Make the turning case of a robot arm's first joint, which carries the second joint on its side. Heights count along the joint's axis from its output flange. A gear bearing, a gear rim and a motor flange, all 110 mm across, fill 19 to 46 mm; twelve M4 screws on a 102 mm circle hold them from below and end at 54 mm. The motor above is 88 mm across. A 113 mm ring presses in from 9 to 13.5 mm.

The next joint's 118 mm flange faces sideways, 72 mm from the axis and 69 mm up, with a 90 mm spigot, sixteen M4 screws on 100 mm and two keys. A 118 mm cap closes the top on a 21° slope, 109 mm up at the axis. Its four M3 pillars stand on a 102 mm circle, two at 121 mm beside the side opening and two at 93 mm behind. The load is 250 N m, with coolant and people about; 600 a year.

Cut from solid, this tee would start as a 5.1 kg block. A gravity die gives the hollow shape at 600 a year for a modest tool, so it is cast in A356. Only seats, mating faces and threads are machined, and the outside is powder coated.

Gear bearing, gear rim and motor flange must share one axis, so a single 110 mm bore takes all three, up to a shelf at 46 mm. The shelf is 9 mm thick, which gives the M4 screws 8 mm of thread, twice their diameter. Four 3 mm ribs tie it to the back wall.

The barrel is 118 mm outside with a 4 mm wall. At the side opening the wall thickens to a ring 13 mm deep, so that the M4 holes, drilled 10.7 mm deep, stay closed. Barrel and side port meet in a 12 mm blend, which spreads the load at the crotch and leaves no sharp corner for people to hit.

The part in CadQuery (millimetres):

```python
"""Base housing. Tee housing. Its port is a neck for a tube, or else a screw ring for the next joint's output flange."""

import math
import cadquery as cq

KEY_PRESS = 0.025  # a side: a link's keyways are this much narrower than its h9 keys, which nothing else keeps in
EDGE, LEAD_IN = 0.3, 0.5
PITCH = {2: 0.4, 2.5: 0.45, 3: 0.5, 4: 0.7, 6: 1, 8: 1, 16: 1.5}
CAPTIVE = {3: (6, 0.6), 4: (8, 0.8)}  # ISO 10673 type S, the hardened washer that is captive under such a head: across, thick
TAP_LEAD, RUN_OUT = 2, 3  # pitches of thread past a screw's tip, and of drilled hole under that
RIM, SEAM_GAP = 3, 5  # the output flange's bright rim, and the gap that the blue ring closes
FLANGE = 4
PORT_TAPER, PORT_RING = 2, 13
BEAD_HEIGHT = 5
CAP_WALL, NOTCH_DEPTH = 2.2, 6.5
CAP_SCREW_ANGLES = (45, 315, 135, 225)  # two beside the port, two at the back
GASKET_FITTED = 1.35
SLIDE_FACE = 1
SLIDE_WALL = 1.5
SLIDE_SEAT = 4.5
MOUTH_CONE = 30


class Large:
    """One joint size: its named sizes, and the heights in its stack that follow from them."""

    hub, cap_screw, wall = 7, 3, 4
    r, port_z, port, blend = 59, 69, 72, 12
    seam, slope, top, cap_screw_r = 44, 21, 73, 51
    # the inside
    gear_r, gear_bolt_r, bolt, bolts, pilot_r = 55, 51, 4, 12, 45
    seam_places, seam_start, twist = 18, -5.5, 9
    key_angles, seam_key = (0, 160), (4, 8)
    spline_h, roller_h, brim, motor_flange, shelf_h = 12, 19, 3, 5, 9
    seam_screw, motor_r = 12, 44
    cap_pillars, rib_angles = (12, 40), (120, 150, 210, 240)

    mouth = RIM + SEAM_GAP + SLIDE_FACE
    inside_r = r - wall
    seam_r = (pilot_r + gear_r) / 2
    slide_seat_r = gear_r + SLIDE_WALL
    spline_top = hub + spline_h
    roller_top = spline_top + roller_h
    brim_top = roller_top + brim
    shelf = brim_top + motor_flange
    shelf_top = shelf + shelf_h
    rim_z = port_z + seam - BEAD_HEIGHT / 2 - GASKET_FITTED
    notch_z = port_z + top - NOTCH_DEPTH
    cap_pillar_top = notch_z - CAP_WALL


def polar(radius, angle):
    return radius * math.cos(math.radians(angle)), radius * math.sin(math.radians(angle))


def spaced(count, start=0):
    return [start + 360 * k / count for k in range(count)]


def seam_angles(j):
    """A key takes the place of a screw that would stand beside it. Two keys are not quite opposite, so that the seam goes together one way only."""
    return [angle for angle in spaced(j.seam_places, j.seam_start) if all(abs(angle - key) > j.twist for key in j.key_angles)]


def seam_holes(j):
    return [polar(j.seam_r, angle) for angle in seam_angles(j)]


def cone(rise, angle):
    """Length of a lead-in."""
    return rise / math.tan(math.radians(angle))


def tapped(thread, engaged):
    return engaged + TAP_LEAD * PITCH[thread]


def seam_thread(j):
    return tapped(j.bolt, j.seam_screw - FLANGE - CAPTIVE[j.bolt][1])


def drilled(thread, depth):
    return depth + RUN_OUT * PITCH[thread]


def cap_seats(j):
    """Where the four cap pillars stand in the housing."""
    return [(*polar(j.cap_screw_r, angle), j.cap_pillar_top - j.cap_pillars[k // 2]) for k, angle in enumerate(CAP_SCREW_ANGLES)]


def port_plane(j):
    return cq.Plane(origin=(j.port, 0, j.port_z), xDir=(0, 0, 1), normal=(1, 0, 0))


def rim_plane(j):
    cos, sin = polar(1, j.slope)
    return cq.Plane(origin=(0, 0, j.rim_z), xDir=(cos, 0, sin), normal=(-sin, 0, cos))


def bore(places, diameter, depth):
    return places.circle(diameter / 2).extrude(-depth)


def tap(body, places, thread, depth):
    body = body.cut(bore(places, thread, depth))
    return body.cut(bore(places, thread - PITCH[thread], drilled(thread, depth)))


def seam_face(j, body, face):
    """In the link that carries a joint's output flange: holes for the seam screws, and keyways whose flanks grip the DIN 6885 keys."""
    body = tap(body, cq.Workplane(face).pushPoints(seam_holes(j)), j.bolt, seam_thread(j))
    width, length = j.seam_key
    for angle in j.key_angles:
        keyway = (
            cq.Workplane(face)
            .transformed(rotate=(0, 0, angle))
            .center(j.seam_r, 0)
            .slot2D(length, width - 2 * KEY_PRESS)
            .extrude(width / 2, both=True)
        )
        body = body.cut(keyway)
    return body


CAST_STOCK = 1
SEAT_CUTTER = 8


def pillar_seat_thread(j):
    return tapped(j.cap_screw, 2 * j.cap_screw)


def seat_places(j):
    """Centres of the spot faces on which the cap pillars stand."""
    return [(*polar(j.inside_r - 0.6 - SEAT_CUTTER / 2, angle), seat[2]) for angle, seat in zip(CAP_SCREW_ANGLES, cap_seats(j))]


def housing_tee(j):
    """Barrel and port, blended, and longer than the housing at all three ends."""
    barrel = (
        cq.Workplane("XY", origin=(0, 0, j.port_z))
        .cylinder(4 * j.r, j.r)
        .rotate((0, 0, 0), (0, 0, 1), 180)
    )
    port = cq.Solid.makeCone(
        j.r - PORT_TAPER - 0.1, j.r + PORT_TAPER - 0.1, 2 * j.port,
        pnt=cq.Vector(0, 0, j.port_z), dir=cq.Vector(1, 0, 0))
    return (
        barrel.union(cq.Workplane(obj=port))
        .edges()
        .filter(lambda e: e.geomType() not in ("LINE", "CIRCLE"))
        .fillet(j.blend)
    )


def housing_room(j, beyond=12):
    """The cored inside, which runs out through the three mouths."""
    chamber_r = j.inside_r - PORT_TAPER - 0.5
    chamber_floor = j.shelf_top - j.port_z + 1
    half = math.sqrt(chamber_r**2 - chamber_floor**2)
    chamber = (
        cq.Workplane("YZ", origin=(0, 0, j.port_z))
        .moveTo(-half, chamber_floor)
        .threePointArc((0, chamber_r), (half, chamber_floor))
        .close()
        .extrude(j.port - PORT_RING)
        .faces(">X").edges("%CIRCLE").fillet(2)
    )
    crown = j.rim_z + j.r * math.tan(math.radians(j.slope)) + beyond
    barrel = (
        cq.Workplane("XZ")
        .moveTo(0, j.mouth - beyond)
        .lineTo(j.gear_r - CAST_STOCK, j.mouth - beyond)
        .lineTo(j.gear_r - CAST_STOCK, j.shelf - CAST_STOCK - 2)
        .tangentArcPoint((-2, 2))
        .lineTo(j.motor_r - CAST_STOCK, j.shelf - CAST_STOCK)
        .lineTo(j.motor_r - CAST_STOCK, j.shelf_top)
        .lineTo(j.inside_r - 1, j.shelf_top)
        .tangentArcPoint((1, 1))
        .lineTo(j.inside_r, crown)
        .lineTo(0, crown)
        .close()
        .revolve(360, (0, 0, 0), (0, 1, 0))
    )
    room = (
        cq.Workplane("YZ", origin=(0, 0, j.port_z))
        .circle(j.pilot_r - CAST_STOCK)
        .extrude(j.port + beyond)
        .cut(cq.Workplane("XY").circle(j.r + 0.5).extrude(j.shelf_top))
        .union(chamber)
        .union(barrel)
    )
    # bosses for the cap pillars
    boss = 2.5 * j.cap_screw
    for angle, seat in zip(CAP_SCREW_ANGLES, cap_seats(j)):
        room = room.cut(
            cq.Workplane("XY", origin=(0, 0, seat[2] + CAST_STOCK))
            .transformed(rotate=(0, 0, angle))
            .center(j.cap_screw_r + 2.5, 0)
            .slot2D(5 + boss, boss)
            .extrude(-4 * j.cap_screw + 0.5 - CAST_STOCK)
        )
    # ribs between shelf and wall
    rib = (
        cq.Workplane("XZ")
        .polyline([
            (j.motor_r + 2, j.shelf_top - 1), (j.inside_r + 1, j.shelf_top - 1),
            (j.inside_r + 1, j.port_z + 18), (j.inside_r - 3, j.port_z + 15)])
        .close()
        .extrude(1.5, both=True)
    )
    for angle in j.rib_angles:
        room = room.cut(rib.rotate((0, 0, 0), (0, 0, 1), angle))
    return room


j = Large

envelope = (
    cq.Workplane("XY")
    .box(j.port + 2 * j.r, 4 * j.r, 4 * j.r, centered=(False, True, False))
    .translate((-2 * j.r, 0, j.mouth))
)
above_rim = cq.Workplane(rim_plane(j)).rect(8 * j.r, 4 * j.r).extrude(2 * j.r)
housing = housing_tee(j).intersect(envelope).cut(above_rim).cut(housing_room(j))

# the slide ring's seat, and behind it one seat that centres motor housing, flexspline and roller bearing
step = j.mouth + SLIDE_SEAT
seats = (
    cq.Workplane("XZ")
    .polyline([
        (0, j.mouth), (j.slide_seat_r + EDGE, j.mouth), (j.slide_seat_r, j.mouth + cone(EDGE, MOUTH_CONE)), (j.slide_seat_r, step),
        (j.gear_r + EDGE, step), (j.gear_r, step + EDGE), (j.gear_r, j.shelf), (j.motor_r + 0.3, j.shelf),
        (j.motor_r + 0.3, j.shelf_top + 0.5), (0, j.shelf_top + 0.5)])
    .close()
    .revolve(360, (0, 0, 0), (0, 1, 0))
)
gear_holes = (
    cq.Workplane("XY", origin=(0, 0, j.shelf))
    .polarArray(j.gear_bolt_r, 180 / j.bolts, 360, j.bolts)
    .circle(j.bolt / 2)
    .extrude(j.shelf_h + 1)
)
housing = housing.cut(seats).cut(gear_holes)

for x, y, z in seat_places(j):
    housing = housing.cut(bore(cq.Workplane("XY", origin=(x, y, z + 10)), SEAT_CUTTER, 10))
for seat in cap_seats(j):
    housing = tap(housing, cq.Workplane("XY", origin=seat), j.cap_screw, pillar_seat_thread(j))

pilot = (
    cq.Workplane("XY", origin=(j.port, 0, j.port_z))
    .polyline([(0, 0), (0, j.pilot_r + LEAD_IN), (-LEAD_IN, j.pilot_r), (-PORT_RING + 2, j.pilot_r), (-PORT_RING + 2, 0)])
    .close()
    .revolve(360, (0, 0, 0), (1, 0, 0))
)
housing = seam_face(j, housing.cut(pilot), port_plane(j))

result = housing
```
